Two of these bars join the left and right uprights of a frame that holds glass by suction, so 120 are needed a year. Their inner sides face each other, 98 mm apart. Each also has to bring vacuum to two cups. From the bar's middle, the uprights' flat faces stand 175 mm to each side. Two 15 mm webs meet the bar's inner side from 39 to 54 mm out and carry the whole frame. A rated sheet loads each end with 490 N along the upright and 555 N fore and aft, acting 200 mm from the middle. Hose fittings G1/4 are wanted on the outer side at 150 mm left and right, and one on the inner side at 85 mm to the left. The vacuum reaches 72 kPa and must not leak.

A closed section can be beam and duct at once, which saves a manifold and its hoses. I saw a 30 × 30 × 4 mm square tube to 350 mm, so that its open ends meet the uprights' faces; welding all round closes them and seals the duct.

From the webs' middle the two end loads act over 153.5 mm and make 160 N m in all, taken together at one corner. That is under 60 MPa in S235, also at the inner port, where the hole weakens one wall.

The 4 mm wall is there for the ports too: it gives G1/4 three turns of thread, enough for light fittings under vacuum. All three are drilled before welding, so that the heated air can leave the tube. The outer two are tapped after welding so that heat and spatter don't spoil the sealing faces. The inner one is tapped before, as the other bar then leaves no room for a machine tap, and a plug with a collar guards its thread and face while the frame is welded. Flat sides give the fittings a seat and the webs a straight weld. The 22 mm bore is far wider than the hoses.

The part in build123d (millimetres):

```python
"""Cross bar. A cross bar is also the vacuum duct of two cups.

The origin is the bar's middle; z runs along the bar to the right, and y points to its outer side.
Many sizes and comments below belong to other parts of the machine; of the tapped holes, only those under "cross_bar" are cut here.
"""

import math
from build123d import *

TILT = 90
G18, G14, G38 = 9.73, 13.16, 16.66  # pipe threads G1/8, G1/4 and G3/8 to ISO 228
PITCH = {4: 0.7, 5: 0.8, 6: 1, 8: 1.25, 10: 1.5, 12: 1.75, 16: 2, 20: 2.5, G18: 0.907, G14: 1.337, G38: 1.337}
PORT_DEPTH = 10
THICK = 20
PLATE = 10
SIDE_PLAY = 0.4  # beside a hub, between welded plates
FINGER = 25  # the gap that crushes no finger, ISO 13854
COLUMN_D, COLUMN_WALL = 273, 8
COLUMN_R = COLUMN_D / 2
TOP_Z = 3745  # underside of the top plate
SLEW_OFFSET = 260
KEEPER_TAIL = 48
KEEPER_PITCH = 38
KEEPER_SHIM = 1.6  # washers under its tail, packed to suit once the bearings are set
VALVE_PITCH = 48
PAD_H = 88
PAD_T = 5
FILTER_Z = 2870
ANGLE_SCREWS = (30, 42)
CLIP_TURN = 45
CLIP_LEVELS = (1950, 2600)
HOUSING_H = 42
HINGE_LOW = 3166
SHAFT_Z, SHAFT_TOP = 3101, TOP_Z + THICK + KEEPER_SHIM
SHAFT_L = SHAFT_TOP - SHAFT_Z
RAIL_Z = 3216
ROOT_Z = HINGE_LOW + HOUSING_H
ROOT_BOLT_Z = 3320
FLOOR_CLIP = (214, -9)
STOP_X = 485
BUMPER_Z = 55
TROLLEY_SOLE = 8
TONGUE_DROP = 1.2
GUIDE_X = 75
SWIVEL_H = 52
SWIVEL_CIRCLE = 29
CROWN_PORT = 15
CROWN_SPOT = 33.5
SPINDLE_SUNK = 6
SPINDLE_CIRCLE = 22
CAP_SIDE = 100
CAP_H = 32
STAY_PITCH = 76
STAY_D = 10
MOUTH_Z, TOP_CAP_Z = 1636, 2927
STAYS = [(i * STAY_PITCH / 2, j * STAY_PITCH / 2) for i in (-1, 1) for j in (-1, 1)]
STAY_IN = 16
SPIGOT_H = 8
TOP_PORT = 14
MOUTH_PORT = 16
CUSHION_T = 5
CUSHION_SUNK = 2
PISTON_H = 40
PISTON_SOCKET = 10
PISTON_Z = TOP_CAP_Z - SPIGOT_H - CUSHION_T + CUSHION_SUNK - PISTON_H
ROD_TAP = 28
CATCH_H = 45
CATCH_CIRCLE = 35
FLANGE_Z = MOUTH_Z - CATCH_H - FINGER - THICK
SOCKET_DEPTH = 45
ROD_Z = FLANGE_Z + THICK - SOCKET_DEPTH
ROD_L = PISTON_Z + PISTON_SOCKET - ROD_Z
TUBE_WALL = 4
TUBE_R = 6
TANK_W = 120
TANK_H = 40
TANK_Y = -197
TANK_Z = 1390
TANK_PORTS = [(-12, -226), (62, -222)]
ARM_H = 30
PIVOT_Y, PIVOT_Z, PIVOT_D = 97, 1312, 20
BOSS_D = 40
CRANK_R = 106
CRANK_DROOP = 50
RAM_SIDE = 96
RAM_X = CAP_SIDE / 2 + FINGER + RAM_SIDE / 2  # it clears the lift cylinder's corners however the head is turned on its rod
TRUNNION_W = 110
SUPPORT_W = 23
SUPPORT_H = 20
SUPPORT_PITCH = 54
SUPPORT_X = (TRUNNION_W + SIDE_PLAY + SUPPORT_W) / 2
YOKE_Z = TANK_Z + (TANK_H + ARM_H) / 2  # the cylinder bracket lies on the arm


def crank_pin(tilt):
    """Where the crank pin stands from the pivot, forward and up."""
    turn = math.radians(tilt - CRANK_DROOP)
    return -CRANK_R * math.cos(turn), CRANK_R * math.sin(turn)


RAM_LEAN = CRANK_DROOP - TILT / 2
RAM_Z = YOKE_Z + THICK + SUPPORT_H
RAM_L = (RAM_Z - PIVOT_Z - crank_pin(0)[1]) / math.cos(math.radians(RAM_LEAN))
RAM_Y = PIVOT_Y + crank_pin(0)[0] - RAM_L * math.sin(math.radians(RAM_LEAN))
SUPPORT_SCREWS = [(RAM_X + i * SUPPORT_X, RAM_Y + j * SUPPORT_PITCH / 2) for i in (1, -1) for j in (1, -1)]
CUP_X = 200
UPRIGHT_W = 50
BAR = 30
BAR_L = 2 * CUP_X - UPRIGHT_W
BAR_OUTLET, BAR_INLET = 150, 85
CUP_PLATE_T = 12
CUP_PORT_R = 44
CUP_PORT_TURN = 30
BOX_H = 200
BOX_DEEP = 126
BOX_BACK = -165
BOX_Z = TANK_Z + TANK_H
BOX_T = 2
PANEL_LEAN = 9.5
LEAN_SIN, LEAN_COS = math.sin(math.radians(PANEL_LEAN)), math.cos(math.radians(PANEL_LEAN))
BOX_TOP_DEEP = BOX_DEEP - BOX_H * LEAN_SIN / LEAN_COS
PANEL_Y = BOX_BACK - (BOX_DEEP + BOX_TOP_DEEP) / 2 - BOX_T * LEAN_COS  # the middle of its outer face
PANEL_Z = BOX_Z + BOX_H / 2 + BOX_T * LEAN_SIN
HANDLE_D = 16
HANDLE_OUT = 24
HANDLE_LOW = -131


def on_panel(up, out):
    """A point of the panel's frame as the head's y and z."""
    return PANEL_Y + up * LEAN_SIN - out * LEAN_COS, PANEL_Z + up * LEAN_COS + out * LEAN_SIN


HANDLE_BAR = on_panel(HANDLE_LOW, HANDLE_OUT)
HANDLE_POST_L = TANK_Y - TANK_W / 2 - HANDLE_BAR[0] - HANDLE_D / 2
LEFT, RIGHT, DOWN, UP, REAR, FRONT = (-1, 0, 0), (1, 0, 0), (0, -1, 0), (0, 1, 0), (0, 0, -1), (0, 0, 1)
MANIFOLD_SCREWS = (-28, 34)
VALVE_SCREWS = [(i * VALVE_PITCH / 2, j * VALVE_PITCH / 2) for i in (-1, 1) for j in (-1, 1)]
SHAFT_SCREWS = [(0, j * KEEPER_PITCH / 2) for j in (-1, 1)]
KEEPER_SCREWS = [(SLEW_OFFSET - KEEPER_TAIL, y) for x, y in SHAFT_SCREWS]
BORER_SCREWS = [(SLEW_OFFSET - 80, j * 40) for j in (-1, 1)]  # hold the loose bracket while its seat is bored


def polar(r, degrees):
    return r * math.cos(math.radians(degrees)), r * math.sin(math.radians(degrees))


def circle_of(r, count, start=0):
    return [polar(r, start + 360 * k / count) for k in range(count)]


THROUGH_TAPS = {  # mouth, direction, thread, wall
    "column_tube": [((COLUMN_R, 0, FILTER_Z - down - THICK), LEFT, 5, COLUMN_WALL) for down in ANGLE_SCREWS]
    + [((*polar(COLUMN_R, CLIP_TURN), z - THICK), (*polar(-1, CLIP_TURN), 0), 5, COLUMN_WALL) for z in CLIP_LEVELS],
    "top_plate": [((x, y, THICK), REAR, 8, THICK) for x, y in KEEPER_SCREWS],
    "lower_bracket": [((x, y, THICK), REAR, 8, THICK) for x, y in BORER_SCREWS],
    "valve_pad": [((x, 0, PAD_H / 2 + z), DOWN, 5, PAD_T) for x, z in VALVE_SCREWS],
    "root_floor": [((*FLOOR_CLIP, 0), FRONT, 5, RAIL_Z - ROOT_Z)],
    "end_cap": [((0, BUMPER_Z, 0), FRONT, 8, PLATE)],
    "cylinder_bracket": [((x, y, THICK), REAR, 10, THICK) for x, y in SUPPORT_SCREWS],
    "pivot_boss": [((BOSS_D / 2, 0, 0), LEFT, 8, (BOSS_D - PIVOT_D) / 2)],
    "reserve_tube": [((y - TANK_Y, TANK_H / 2, x), DOWN, G14, TUBE_WALL) for x, y in TANK_PORTS],
    "cross_bar": [((0, BAR / 2, way * BAR_OUTLET), DOWN, G14, TUBE_WALL) for way in (1, -1)],
    "cup_disc": [((*polar(CUP_PORT_R, CUP_PORT_TURN), 0), FRONT, G14, CUP_PLATE_T)],
}
THROUGH_TAPS["cross_bar"].append(((0, -BAR / 2, -BAR_INLET), UP, G14, TUBE_WALL))
BLIND_TAPS = {  # mouth, direction, thread, depth
    "slew_shaft": [((0, 0, SHAFT_L), REAR, 10, 11)] + [((x, y, SHAFT_L), REAR, 8, 15) for x, y in SHAFT_SCREWS],
    "stop_bar": [((STOP_X, RAIL_Z + BUMPER_Z - ROOT_BOLT_Z, THICK / 2), LEFT, 8, 13)],
    "trolley_body": [((0, -TONGUE_DROP, THICK / 2), UP, 12, 24)] + [((way * GUIDE_X, TROLLEY_SOLE, THICK / 2), UP, 8, 14) for way in (1, -1)],
    "swivel_housing": [((x, y, SWIVEL_H), REAR, 6, 14) for x, y in circle_of(SWIVEL_CIRCLE, 4, 45)],
    "swivel_cap": [((-CROWN_SPOT, 0, CROWN_PORT), RIGHT, G14, PORT_DEPTH)],
    "top_cap": [((x, y, 0), FRONT, STAY_D, STAY_IN + 3) for x, y in STAYS] + [((x, y, CAP_H - SPINDLE_SUNK), REAR, 6, 15) for x, y in circle_of(SPINDLE_CIRCLE, 4, 45)]
    + [((-CAP_SIDE / 2, 0, TOP_PORT), RIGHT, G14, PORT_DEPTH), ((0, CAP_SIDE / 2, TOP_PORT), DOWN, G14, PORT_DEPTH)],
    "bottom_cap": [((-CAP_SIDE / 2, 0, MOUTH_PORT), RIGHT, G38, PORT_DEPTH + 2)] + [((x, y, 0), FRONT, 8, 17) for x, y in circle_of(CATCH_CIRCLE, 4, 45)],
    "piston_rod": [((0, 0, 0), FRONT, 16, ROD_TAP), ((0, 0, ROD_L), REAR, 16, ROD_TAP)],
    "handle_post": [((0, 0, HANDLE_POST_L), REAR, 6, 18)],
}


def shank(d, low, high, mode=Mode.ADD):
    """A cylinder about z at the current locations."""
    with Locations((0, 0, (low + high) / 2)):
        Cylinder(d / 2, abs(high - low), mode=mode)


def drilled(d, low, high):
    shank(d, low, high, Mode.SUBTRACT)


def facing(at, way, x=None):
    """A place whose z points along way."""
    return Plane(origin=at, z_dir=way, x_dir=x).location


def blind(at, way, d, depth):
    """A drilled hole that ends in the drill's point."""
    with Locations(facing(at, way)):
        drilled(d, 0, depth)
        with Locations((0, 0, depth)):
            Cone(d / 2, 0, 0.3 * d, align=(Align.CENTER, Align.CENTER, Align.MIN), mode=Mode.SUBTRACT)


def core(d):
    """The tap drill of a thread."""
    return round(d - PITCH[d], 1) if d != 8 else 6.8


def tapped(name):
    """Cuts all tapped holes of a piece."""
    for at, way, d, wall in THROUGH_TAPS.get(name, []):
        with Locations(facing(at, way)):
            drilled(d, -1, wall + 1)
    for at, way, d, depth in BLIND_TAPS.get(name, []):
        with Locations(facing(at, way)):
            drilled(d, 0, depth)
        blind(at, way, core(d), depth + 3 * PITCH[d])


def box_section(width, height):
    """Cold-formed hollow section."""
    with BuildSketch() as section:
        RectangleRounded(width, height, TUBE_R)
        RectangleRounded(width - 2 * TUBE_WALL, height - 2 * TUBE_WALL, TUBE_R - TUBE_WALL, mode=Mode.SUBTRACT)
    return section.sketch


BLIND_TAPS["distributor"] = [((0, y, 0), FRONT, 4, 7) for y in MANIFOLD_SCREWS]

with BuildPart() as bar:
    extrude(box_section(BAR, BAR), BAR_L / 2, both=True)
    tapped("cross_bar")

result = bar.part
```
